We need 20,000 a year of the end piece that ties a turnbuckle to a fixed steel lug, outdoors by the sea. The lug is 20 mm thick and reaches up to 40 mm from the axis of a 14 mm bolt, which crosses the line of pull at right angles and leaves 48.6 mm between its head and its nut; at the other end the piece screws into a turning body with a right-hand 5/8-11 UNC thread, tapped 0.5 mm oversize. Measured from the body's middle, where the piece's tip must stop when closed, that thread ends at 182.6 mm and the body's end face is at 183.2 mm; the piece then draws out by 152 mm under a pull of 15.6 kN, and must not break below 70 kN.

A fork straddles the lug and runs into a threaded shank, all in one drop forging of C45. The parting goes through both legs, so the 22.5 mm gap comes forged. The crotch lies 51.5 mm from the bolt's axis, and its full radius clears the square corners of a 40 mm lug even when that lies against one leg.

The shank is 185 mm long, which brings the tip to the body's middle with the neck still clear of its end face. The thread's 146 mm² sees 480 MPa at 70 kN, so the steel is quenched and tempered to bear about 800 MPa. Thread and bolt holes are cut before that, and hot-dip zinc comes last.

The ears are 34 mm across with 15 mm holes, which leave room for zinc on hole and bolt. Over the ears the fork measures about 47 mm, so the bolt keeps about 1.5 mm of end play.

CAD program (CadQuery, mm):

```python
"""Jaw. Z = 0 is the shank's shoulder and +Z points to the bolt; when closed, the body's middle is at z = -185."""

from math import radians, tan
import cadquery as cq

inch = 25.4
draft = 5
thread_d = 5 / 8 * inch
shank_len = 185
tip_chamfer = 1.5
shoulder_d = 28
collar_d, collar_len, collar_taper = 18, 6, 11  # the shank as forged
tip_stock, tip_cone, tip_r = 3, 15, 2  # the forged tip, which is faced off
centre_d = 4  # 60 degree centre in the tip
jaw_gap, crotch_z, jaw_edge_r = 22.5, 21, 3
jaw_neck_w, jaw_neck_len, jaw_neck_r = 19, 7, 10
knee_w, knee_z, knee_r = 45, 25, 15
jaw_w, tip_w, ear_z, ear_crown_r = 47.5, 42, 72.5, 70
leg_depth, ear_d, ear_blend = 18.5, 34, 10
ear_hole_d, ear_mouth_d = 15, 17


def shank_forging():
    """A shank as forged, along -Z from its collar."""
    r, end = collar_d / 2, -shank_len - tip_stock
    corner = (r, end + r * tan(radians(tip_cone)))
    profile = (
        cq.Sketch()
        .polygon([(0, end), corner, (r, collar_len), (r - 2, collar_len + collar_taper),
                  (0, collar_len + collar_taper), (0, end)])
        .vertices(cq.selectors.NearestToPointSelector((*corner, 0)))
        .fillet(tip_r)
    )
    return cq.Workplane("XZ").placeSketch(profile).revolve(360, (0, 0, 0), (0, 1, 0))


def shank_cuts():
    """What is machined off a shank: tip, centre, chamfer, thread diameter and 45 degree shoulder."""
    r, outside, end = thread_d / 2, shoulder_d / 2, -shank_len - 2 * tip_stock
    return (
        cq.Workplane("XZ")
        .polyline([(0, end), (outside, end), (outside, outside - r), (r, 0), (r, tip_chamfer - shank_len), (r - tip_chamfer, -shank_len),
                   (centre_d / 2, -shank_len), (0, centre_d / 2 / tan(radians(30)) - shank_len)])
        .close()
        .revolve(360, (0, 0, 0), (0, 1, 0))
    )


def jaw_forging():
    top = ear_z + ear_d / 2 + 1

    # Fork, drafted from the parting
    half = [(jaw_neck_w / 2, 0), (jaw_neck_w / 2, jaw_neck_len), (knee_w / 2, knee_z), (jaw_w / 2, ear_z),
            (tip_w / 2, top)]
    fork = cq.Sketch().polygon(half + [(-x, z) for x, z in reversed(half)] + half[:1])
    for z, radius in ((jaw_neck_len, jaw_neck_r), (knee_z, knee_r), (ear_z, ear_crown_r)):
        corners = cq.selectors.BoxSelector((-jaw_w, z - 1, -1), (jaw_w, z + 1, 1))
        fork = fork.reset().vertices(corners).fillet(radius)
    fork = (
        fork.reset()
        .push([(0, top)])
        .slot(2 * (top - crotch_z) - jaw_gap, jaw_gap, angle=90, mode="s")
        .reset()
    )

    # Legs and round ears, seen along the bolt
    side = (
        cq.Sketch()
        .rect(leg_depth, 2 * ear_z)
        .push([(0, ear_z)])
        .circle(ear_d / 2)
        .reset()
        .clean()
        .vertices(cq.selectors.BoxSelector((-ear_d, knee_z, -1), (ear_d, ear_z - 1, 1)))
        .fillet(ear_blend)
        .reset()
    )
    legs = cq.Workplane("YZ").placeSketch(side).extrude(jaw_w, both=True)

    def on_leg_outline(edge):
        middle = edge.positionAt(0.5)
        return middle.y < 0.05 - leg_depth / 2 and middle.z > 2

    return (
        cq.Workplane("XZ")
        .placeSketch(fork)
        .extrude(ear_d / 2 + 1, taper=draft)
        .intersect(legs)
        .edges("not |X")
        .filter(on_leg_outline)
        .fillet(jaw_edge_r)
        .mirror("XZ", union=True)
        .union(shank_forging())
    )


jaw = jaw_forging().cut(shank_cuts())
for plane, side in (("YZ", 1), ("ZY", -1)):
    jaw = (
        jaw.copyWorkplane(cq.Workplane(plane, origin=(side * jaw_w / 2, 0, ear_z)))
        .cskHole(ear_hole_d, ear_mouth_d, 90, depth=jaw_w / 2)
    )

result = jaw
```
